- Grips the lower edge of a phone in a sprung clamp, so that it can't slide off the clamp's foot.
- The foot's flat top is nylon. From the line between two upright tubes it reaches 25.5 mm forward. It is 46 mm wide, with front corners of 9.5 mm radius.
- The tubes are 8.8 mm across and stand 43 apart.
- The foot has a window from 7.5 to 18 mm forward, 29.5 wide, and a tripod thread just behind it. Both stay open.
- The jaw presses with 7 to 12 N on the phones in use, which weigh up to 200 g.
- The phone mustn't slip at a pull of five times its weight, shared with a second gripping face above.
- Quantity: 50 a year.

Grip on glass or a phone case calls for rubber, and a flat shape in small numbers calls for laser cutting from sheet. No die is needed, and the outline can change from one batch to the next.

At the lightest press, 7 N, rubber with a friction of about 0.8 holds 5.6 N on this face. The upper face adds the same, which makes 11 N against the 10 N asked for. This should be tried with real phone cases.

The pad is a U, 1.5 mm thick. Its front bar is 6.5 mm deep and lies where the foot is unbroken. Two legs, 5.75 mm wide, run back beside the window and stop 1 mm short of the tubes. The outline stays 1 mm inside the foot's front edge and 1.5 mm inside its sides, so that a thumb doesn't catch the rubber and peel it. Glue holds it down.

CAD program (OpenSCAD, mm):

```openscad
// Clamp pad.

$fn = 96;

POST_D = 8.8;
FOOT_OUT = 25.5;
FOOT_W = 46;
FOOT_R = 9.5;
FOOT_WINDOW = [7.5, 18];
FOOT_WINDOW_W = 29.5;
PAD_T = 1.5;
PAD_INSET = 1;
PAD_BACK = POST_D / 2 + 1;
PAD_W = FOOT_W - 3 * PAD_INSET;
PAD_R = FOOT_R - PAD_INSET;
TIP_R = 0.6;

// A rounded rectangle between two pairs of edges.
module window(a0, a1, b0, b1, radius) {
    translate([a0 + radius, b0 + radius])
        offset(r = radius)
            square([a1 - a0 - 2 * radius, b1 - b0 - 2 * radius]);
}

// A plate with square corners at the back and round ones at the front.
module plate() {
    hull() {
        translate([PAD_BACK, -PAD_W / 2])
            square([1, PAD_W]);
        for (side = [-1, 1])
            translate([FOOT_OUT - PAD_INSET - PAD_R, side * (PAD_W / 2 - PAD_R)])
                circle(r = PAD_R);
    }
}

module outline() {
    // round the tips of the two arms
    offset(r = TIP_R) offset(delta = -TIP_R)
        difference() {
            plate();
            window(0, FOOT_WINDOW[1],
                   -FOOT_WINDOW_W / 2 - PAD_INSET, FOOT_WINDOW_W / 2 + PAD_INSET, 2.5);
        }
}

linear_extrude(height = PAD_T)
    outline();
```
